At the front of a fogger's barrel, a stainless cooling jacket passes through a perforated guard tube. Something has to centre one in the other and close the gap between them.

The jacket is 62 mm outside and sticks out further ahead. The guard is 82 mm outside with a 0.8 mm wall. Its front end is the datum: three M4 × 8 button screws go in through it 6 mm behind that end, at 0, 120 and 240°.

The jacket is fixed 536 mm behind the datum and can reach 250 °C, while the guard stays much cooler. It must be free to grow. It rests here with about 7 N, three times that in jolts. Hands may touch the front edge. Quantity: 100 a year.

Heated by 230 K, the jacket grows 17 × 10⁻⁶ × 536 × 230 = 2.1 mm forward and 0.24 mm in diameter. So it must slide, and the bore needs play. I make it 62.6 mm: even with a cold collar 0.36 mm remains, and the jacket hardly rattles.

The outside is 80.3 mm, a slip fit in the guard's 80.4. That leaves a wall of almost 9 mm, enough to tap M4 straight through from the rim. The screws end 1.7 mm short of the bore, so they can't pinch the jacket.

A length of 12 mm puts the screws in the middle and keeps the ring square in the guard. With 21 N at most, strength plays no part.

6061 is light at the end of a long barrel and quick to turn from thick tube. All four edges have 0.5 mm chamfers, for hands in front and for easy fitting behind. They keep hands from cuts, not from burns: the ring touches a jacket at up to 250 °C and gets far too hot to hold, as does the bare jacket ahead of it. As drawn, nothing warns of this. The perforated guard has no room for a proper sign. So I ask the designers of the casing and the control box, just behind the barrel, for a hot-surface sign (ISO 7010 W017) 50 mm wide on each side: one on the casing's left wall and one on the box's right wall, both ahead of the cradle. A sign warns but cools nothing: hands must stay off until the ring and the jacket have both cooled to 45 °C. How long that takes is still to be measured on the first fogger, and the time goes into its instructions.

CAD program (CadQuery, mm):

```python
"""Muzzle collar. The datum, the guard's front end, lies at z = GUARD_X; z runs back along the barrel, and angles count from +x, which is up."""

import cadquery as cq

GUARD_X = -738
JACKET_D = 62
BARREL_GUARD_D = 82
GUARD_T = 0.8
GUARD_SCREWS = (0, 120, 240)
JACKET_PLAY = 0.6
MUZZLE_COLLAR_T = 12

BARREL_SCREWS_X = GUARD_X + MUZZLE_COLLAR_T / 2

rim, bore = BARREL_GUARD_D / 2 - GUARD_T - 0.05, (JACKET_D + JACKET_PLAY) / 2
part = (
    cq.Workplane("XY", origin=(0, 0, GUARD_X))
    .circle(rim)
    .circle(bore)
    .extrude(MUZZLE_COLLAR_T)
    .edges("%CIRCLE")
    .chamfer(0.5)
)

screw_hole = cq.Workplane("YZ", origin=(0, 0, BARREL_SCREWS_X)).circle(4 / 2).extrude(BARREL_GUARD_D / 2)
for angle in GUARD_SCREWS:
    part = part.cut(screw_hole.rotate((0, 0, 0), (0, 0, 1), angle))

result = part
```
